A torch mast stands out from the rear wall of a tilting housing on a steel tube, and this part joins tube to wall. 300 a year.

The tube is 25 mm outside with a 2.5 mm wall, square to the wall, and is welded to your part. Its far end is closed by another weld. Take its axis as datum. The wall is 5 mm steel and may be drilled and tapped. It is flat from 13.5 mm below the axis to 28 mm above, and runs at least 60 mm to either side. Directly below it is the edge of a separate cover that comes off for service, so don't sit on that.

Somebody knocking the torch puts 62 N m into the joint, in the vertical plane and in either direction. The mast must come off with ordinary tools for transport. The part is painted with the tube.

It needs to spread 62 N m over a thin wall and still unscrew, so I use a flat S235 plate, laser-cut, 64 × 36 × 6 mm.

The tube's axis is only 13.5 mm above the wall's lower edge. A plate centred on the tube would hang over the cover, so this one is shifted up 4.5 mm and ends level with that edge. That leaves only 1 mm of plate below the tube, where a 3 mm fillet weld needs 3 mm and where a knock pulls hardest, with about 170 N on each millimetre of weld. So I ask the tube's designer for a 2 mm bevel at 45° round the lower third of the tube's end, to be filled with weld; that carries the pull at about 86 MPa. The bevel lies within the tube's own wall, so its weld needs no more plate than that 1 mm.

Four M5 screws sit at ±23 mm across, in rows 14.5 mm above and 5.5 mm below the axis. The plate tips about its lower or upper edge, 28 mm from the far row. That row then takes about 1,030 N a screw, which M5 carries easily. Each of those screws is 15 mm from the tube's edge and bends a corner of the plate with 15 N m. Over some 29 mm of width that is about 86 MPa in 6 mm steel.

An 8 mm hole in the middle vents the tube, which would otherwise be sealed while its last weld is made.

The part in FreeCAD (millimetres):

```python
"""Post foot."""

import FreeCAD as App
import Part
from FreeCAD import Vector

POST_FOOT_L, POST_FOOT_W, POST_FOOT_T, POST_FOOT_UP = 64, 36, 6, 4.5  # it stays on the wall, above the cover
POST_SCREWS = [(x * 23, POST_FOOT_UP + y * 10) for x in (-1, 1) for y in (-1, 1)]
METRIC = {3: (0.5, 3.4, 5.5, 2.5, 5.5, 2.4, 3.2, 7, 0.5), 4: (0.7, 4.5, 7, 3, 7, 3.2, 4.3, 9, 0.8), 5: (0.8, 5.5, 8.5, 4, 8, 4.7, 5.3, 10, 1),
          6: (1, 6.6, 10, 5, 10, 5.2, 6.4, 12, 1.6), 8: (1.25, 9, 13, 6, 13, 6.8, 8.4, 16, 1.6), 10: (1.5, 11, 16, 8, 16, 8.4, 10.5, 20, 2)}
CLEAR = {d: row[1] for d, row in METRIC.items()}

foot = Part.makeBox(POST_FOOT_L, POST_FOOT_W, POST_FOOT_T,
                    Vector(-POST_FOOT_L / 2, POST_FOOT_UP - POST_FOOT_W / 2, 0))
corners = [e for e in foot.Edges if abs(e.CenterOfMass.z - POST_FOOT_T / 2) < 0.001]
foot = foot.makeFillet(3, corners)

holes = [Part.makeCylinder(4, POST_FOOT_T + 2, Vector(0, 0, -1))]  # vents the tube
for x, y in POST_SCREWS:
    holes.append(Part.makeCylinder(CLEAR[5] / 2, POST_FOOT_T + 2, Vector(x, y, -1)))
foot = foot.cut(holes)

result = foot
Part.show(result)
```
